The glove's hose plugs into this socket on the pump unit. Datum: the plug's axis, z outward from the case's outer face.

The case is split through the axis. It offers a round hole of 15.7 in a 2.6 wall, a rib whose front face is at z -9.35 with an 11.1 hole, and side ribs 17.5 apart, both taken 8.5 above and below the axis. The wall leans inward by 4.5° both ways from the split, so at that height its inner face is at z -3.27. The plug has two lugs of radius 5.7, 2.8 wide, from z -7.35 to -5.15. Each lies to one side of a diameter, with its leading flank on it. The plug turns by a quarter to the right to lock. Its O-ring, 5 x 1.5, sits in a 5.16 groove at z -12. Two spring arms with noses at radius 7.1 should click at open and locked. Behind, a 3 x 5.5 tube is pushed on. Pressure reaches 120 kPa. Patients plug it in several times a day, and it must not turn in the case. We need 20,000 a year.

Lugs and noses rub at every use, so I mould it in acetal, which takes a few light turns a day. The plug is acetal too, so the pair's wear is to be tested.

A 17 x 17 block from z -3.5 to -9.2 sits between wall and rear rib. The side ribs leave it about 0.25 on each side, so it can rock by about 2° but can't turn, and closing the case holds it without screws, with about 0.4 of play along the axis. A 15.6 neck shows through the wall.

Two slots let the lugs in. Behind them, windows from z -5 to -7.7 cover a quarter turn each, and their end walls are the stops. Pressure pushes the plug out with 0.12 x 45 = 5.4 N, under 1 MPa on the lugs.

The bore is about 7.6 at the O-ring. The gap over the groove is 1.21, so the 1.5 cord is squeezed by about a fifth. The mouth is 8.6 with a lead-in, so the ring meets no edge. Four V-grooves about 0.7 deep in the neck give the clicks. The barb is 4 over its ridge.

The model, in CadQuery:

```python
"""Air socket. Twist-lock socket, caught in the seam between the shells; grooves on its neck mark locked and open"""

import math
import cadquery as cq

PLAY = 0.1
BARB_D = 4
BARB_BORE = 1.7
BARB_L = 6
BARB_RIDGE = 0.2
DRAFT = 1
SOCKET_NECK_D = 15.6
SOCKET_BLOCK = 17
SOCKET_MOUTH = 8.6
SOCKET_BORE = 7.6
SOCKET_TUBE_D = 11
SOCKET_STEPS = (3.5, -3.5, -5, -7.7, -9.2, -15.4, -17)  # face, block, window from and to, block's end, bore's floor, barb
LUG_R = 5.7
LUG_W = 2.8
LUG_PLAY = 0.25
CLICK = 0.5


def turned(points):
    """A solid of revolution about Z through (radius, z) points."""
    return cq.Workplane("XZ").polyline(points).close().revolve(360, (0, 0, 0), (0, 1, 0))


def barb(d=BARB_D, length=BARB_L, root=1):
    """A hose barb from z = 0 upward; it reaches by root into what carries it."""
    shank, ridge = d / 2 - BARB_RIDGE, length - 2.5
    return turned([(0, -root), (shank, -root), (shank, ridge - 0.5), (d / 2, ridge), (shank - 0.15, length), (0, length)])


def post(d, height, draft=DRAFT):
    """A round boss or pin from z = 0 upward that narrows by its draft."""
    return cq.Workplane(obj=cq.Solid.makeCone(d / 2, d / 2 - height * math.tan(math.radians(draft)), height))


def downward(solid, z):
    """A solid built from z = 0 upward, turned over to hang from z."""
    return solid.rotate((0, 0, 0), (1, 0, 0), 180).translate((0, 0, z))


def rounded(length, width, radius):
    return cq.Sketch().rect(length, width).vertices().fillet(radius)


CLICK_R = SOCKET_NECK_D / 2 - 2 * PLAY - CLICK


def socket_window(side):
    """The quarter in which one of the plug's lugs turns: one wall stops it at the entry slot, the other where it is locked."""
    _, _, front, back, *_ = SOCKET_STEPS
    width, height, depth = LUG_R + LUG_W + 2 * LUG_PLAY, front - back, 2 * SOCKET_BLOCK
    spread = 2 * depth * math.tan(math.radians(0.6))
    return (
        cq.Workplane("XZ")
        .center(side * (LUG_R - LUG_W) / 2, (front + back) / 2)
        .rect(width, height)
        .workplane(offset=-side * depth)
        .rect(width + spread, height + spread)
        .loft(ruled=True)
    )


def socket_bore():
    face, _, front, back, _, floor, root = SOCKET_STEPS
    bore = turned([(0, face), (SOCKET_MOUTH / 2 + 0.6, face), (SOCKET_MOUTH / 2 + 0.1, face - 0.5), (SOCKET_MOUTH / 2, back - 0.4),
        (SOCKET_BORE / 2 + 0.02, back - 1.8), (SOCKET_BORE / 2 - 0.04, floor),
        (BARB_BORE / 2 + 0.1, floor), (BARB_BORE / 2, root - BARB_L), (0, root - BARB_L)]).rotate((0, 0, 0), (0, 0, 1), 90)
    for side in (-1, 1):
        slot = (
            cq.Workplane("XY", origin=(-side * LUG_W / 2, side * (LUG_R + 0.4) / 2, face))
            .placeSketch(rounded(LUG_W + 2 * LUG_PLAY + 0.1, LUG_R + 0.4, 0.2))
            .extrude(front - face - 0.5, taper=0.6)
        )
        bore = bore.union(slot)
    return bore


face, block, _, _, end, _, root = SOCKET_STEPS
clicks = (
    cq.Workplane("XY", origin=(0, 0, face))
    .polarArray(CLICK_R - PLAY + 1.1, 0, 360, 4)
    .polygon(4, 2 * 1.1)
    .extrude(-face, taper=DRAFT)
)
body = (
    cq.Workplane("XY", origin=(0, 0, block))
    .placeSketch(rounded(SOCKET_BLOCK, SOCKET_BLOCK, 1))
    .extrude(end - block, taper=0.6)
)
socket = (
    post(SOCKET_NECK_D, face - block)
    .translate((0, 0, block))
    .cut(clicks)
    .union(body)
    .union(downward(post(SOCKET_TUBE_D, end - root), end))
    .union(downward(barb(), root))
    .cut(socket_bore())
    .cut(socket_window(1))
    .cut(socket_window(-1))
)

result = socket
```
